The kit's air cylinders are bought syringe barrels with bought rubber stoppers. We need our own plunger between the stopper and a 4 mm wooden cross pin. Take the pin's axis as datum.

The bore is 15.9 mm and 75.8 mm deep from its mouth. The pin travels from 12 to 69 mm outside the mouth, and the stopper's back must stay at least 5 mm inside. The stopper is 9.5 mm long with its cone. Its back has an opening 8.4 mm in diameter and 2.5 mm deep, then a pocket 10 mm in diameter and 2 mm deep, tapering to 7.4 mm.

In one of the three places, steel links turn on the pin beside the plunger; the nearest surface is 8.4 mm from the plunger's centre line. Rubber rings on the pin need a face about 5 mm each side of the centre line.

Force is 10 N, push and pull. Pupils push the plunger in by hand. Moulds must open without slides. 9,000 a year.

With the pin 69 mm outside and the stopper 5 mm inside, the stopper's back must lie at least 74 mm from the pin; I take 75. Fully in, the stopper's tip still has 3 mm or more to the end of the bore.

The shank is a cross of two 1.2 mm ribs in PP, which is tough and cheap to mould. The mould parts along the level rib, and the eye points in the direction of opening, so a core pin forms it and no slide is needed. The eye is 4.3 mm for a free fit on the pin. In the bare ribs, (10 − 4.3) × 1.2 = 6.8 mm² beside it would carry a central pull of 10 N at 1.5 MPa. The links, though, pull about 9 mm off the centre line, so the pin tilts and presses on the eye's outer side, at one mouth, with 10 × (9 + 5) / 10 = 14 N. The eye cuts right through the upright rib, and without a boss the level rib alone would take the bending: 14 × 5 = 70 N·mm on 5.7 × 1.2² / 6 = 1.37 mm³ is 51 MPa, and PP yields at about 30. So the eye has a boss 8 mm wide, 10 mm high and 10 mm long that runs into the thumb disc; its two 1.85 mm walls bring the bending down to about 1 MPa. Behind the eye, boss and disc make 3.9 mm of solid PP, which cools more slowly than the ribs; a slight sink mark there does no harm. The ribs narrow to 10 mm there, level with the boss, whose ends give the rings their faces.

A 10 mm button snaps into the stopper. Two 15.4 mm discs guide the plunger in the bore. The 18 mm thumb disc would strike the links at 9 mm, so it has a flat at 8 mm.

The part in build123d (millimetres):

```python
"""Syringe plunger. The eye for its pin is at the origin, and the thumb disc has a flat that clears the jaw links."""

from math import hypot
from build123d import *

DOWEL_RUN = 4.3
LEAD_IN = 0.4  # at both mouths of the eye
LINK_PIN_HOLE = DOWEL_RUN
STOPPER_X = -75
RIB_T, RIB_H, NECK_H, RIB_DRAFT = 1.2, 7.6, 5, 0.5
BUTTON_NECK, BUTTON_R, BUTTON_GAP, BUTTON_T = 4.2, 5, 2.5, 2
THUMB_X, THUMB_T, THUMB_D, THUMB_FLAT = 4.5, 1.5, 18, 8
BOSS_L, BOSS_W = 10, 8  # round the eye; it runs into the thumb disc
ROOT_R = 0.3


def plunger_head():
    """The button that the stopper is pulled over."""
    back, front = STOPPER_X - BUTTON_GAP, STOPPER_X - BUTTON_GAP - BUTTON_T
    with BuildSketch() as head:
        Polygon((back + 0.1, 0), (back, BUTTON_R), (back - 0.6, BUTTON_R), (front + 0.1, BUTTON_NECK - 0.5), (front, 0), align=None)
    return head.sketch


def plunger_disc(x, d, t):
    """A disc across the plunger; it thins away from the mould's parting."""
    with BuildPart() as disc:
        with BuildSketch(), Locations((x, 0)):
            Rectangle(t, d + 2, align=(Align.MIN, Align.CENTER))
        extrude(amount=d / 2 + 1, both=True, taper=RIB_DRAFT)
        with BuildSketch(Plane.YZ.offset(x)):
            Circle(d / 2)
        extrude(amount=t, mode=Mode.INTERSECT)
    return disc.part


back, front = STOPPER_X + RIB_T / 2, STOPPER_X - BUTTON_GAP - 0.3
edge = [(front, BUTTON_NECK), (back, BUTTON_NECK), (back, RIB_H), (-24, RIB_H), (-8, NECK_H), (THUMB_X + THUMB_T / 2, NECK_H)]
outline = [*((x, -y) for x, y in edge), *edge[::-1]]
with BuildPart() as plunger:
    with BuildSketch():  # upright rib
        Rectangle(-3 * STOPPER_X, RIB_T)
    extrude(amount=THUMB_D / 2, both=True, taper=RIB_DRAFT)
    with BuildSketch(Plane.XZ):
        Polygon(*outline, align=None)
    extrude(amount=RIB_T, both=True, mode=Mode.INTERSECT)
    with BuildSketch():  # level rib
        Polygon(*outline, align=None)
    extrude(amount=RIB_T / 2, both=True)
    fillet(plunger.edges().filter_by(Axis.X).filter_by(lambda edge: hypot(edge.center().Y, edge.center().Z) < RIB_T and edge.center().Z), ROOT_R)
    with BuildSketch():  # boss, as high as the upright rib at the eye
        Rectangle(BOSS_L, BOSS_W)
    extrude(amount=NECK_H, both=True, taper=RIB_DRAFT)
    for x in (STOPPER_X, STOPPER_X + 5):
        add(plunger_disc(x, 2 * (RIB_H + 0.1), RIB_T))
    revolve(plunger_head(), Axis.X)
    add(plunger_disc(THUMB_X, THUMB_D, THUMB_T))
    split(bisect_by=Plane.XY.offset(-THUMB_FLAT))
    with Locations(*(Plane((0, 0, side * NECK_H), z_dir=(0, 0, side)) for side in (-1, 1))):
        CounterSinkHole(LINK_PIN_HOLE / 2, LINK_PIN_HOLE / 2 + LEAD_IN, 2 * NECK_H, 90)

result = plunger.part
```
